The guard rail round our ROV's bow needs a support under each side. The rail is a 25.4 mm tube that runs fore and aft, level, directly above the support.

Measure x aft from the support's upright and z up from the axis of its lower clamps. The rail's axis is at z 144. Two clamps on the vehicle's side, each 30 wide and made for 25.4 mm tube, hold the support at x 370 and x 528, z 0.

When the crew lean on the bow, each side gets 200 N downward on the rail, 160 ahead of the upright. The part lives in sea water, floods on each dive and must drain. Twelve a year.

One bent tube does the whole job: a level leg through both clamps, one bend, and an upright to the rail. It is 25.4 × 1.6 mm tube in 316, which fits the clamps and can be left bare in the sea.

If the stay carried the load alone, the first clamp would see 200 N × 530 mm = 106 N m. The tube's section modulus is 670 mm³, so that is 158 MPa against a yield of 205.

The bend has a centreline radius of 38.1, one and a half diameters. The upright's end is coped to 25.4 mm, so it sits round the underside of the rail for a TIG fillet. The level leg runs 5 mm past the rear clamp, and its end takes a plug with a 5 mm hole in the middle. That floods the tube but can't drain it alone: the hole's lower edge is 8.6 mm above the bottom of the bore, so sea water that deep would stay in the level leg. A 6 mm hole through the underside of the tube at x 490 lets it out. The hole is between the clamps, where the bending moment is a quarter of that at the first clamp: 38 MPa in the plain tube, and about three times that, 114 MPa, at the hole's edge.

CAD program (CadQuery, mm):

```python
"""Rail stay. x runs aft from the upright's axis; y runs up from the lower clamps' axis and is the brief's z."""

import cadquery as cq

TUBE = 25.4
TUBE_WALL = 1.6
STAY_R = 38.1
RAIL_AFT = -340
RAIL_Z = 1310
STAY_Z = 1166
STAY_X = -888
DRAIN_X, DRAIN_D = 490, 6  # between the lower clamps

top = RAIL_Z - STAY_Z - 6

path = (
    cq.Workplane("XY")
    .moveTo(0, top)
    .lineTo(0, STAY_R)
    .tangentArcPoint((STAY_R, 0), relative=False)
    .lineTo(RAIL_AFT - STAY_X, 0)
)
stay = (
    cq.Workplane("XZ", origin=(0, top, 0))
    .circle(TUBE / 2)
    .circle(TUBE / 2 - TUBE_WALL)
    .sweep(path)
)

# coped to the guard rail
rail = (
    cq.Workplane("YZ", origin=(0, RAIL_Z - STAY_Z, 0))
    .circle(TUBE / 2)
    .extrude(TUBE, both=True)
)
# drains the level leg through its underside
drain = cq.Workplane("XZ", origin=(DRAIN_X, 0, 0)).circle(DRAIN_D / 2).extrude(TUBE)

result = stay.cut(rail).cut(drain)
```
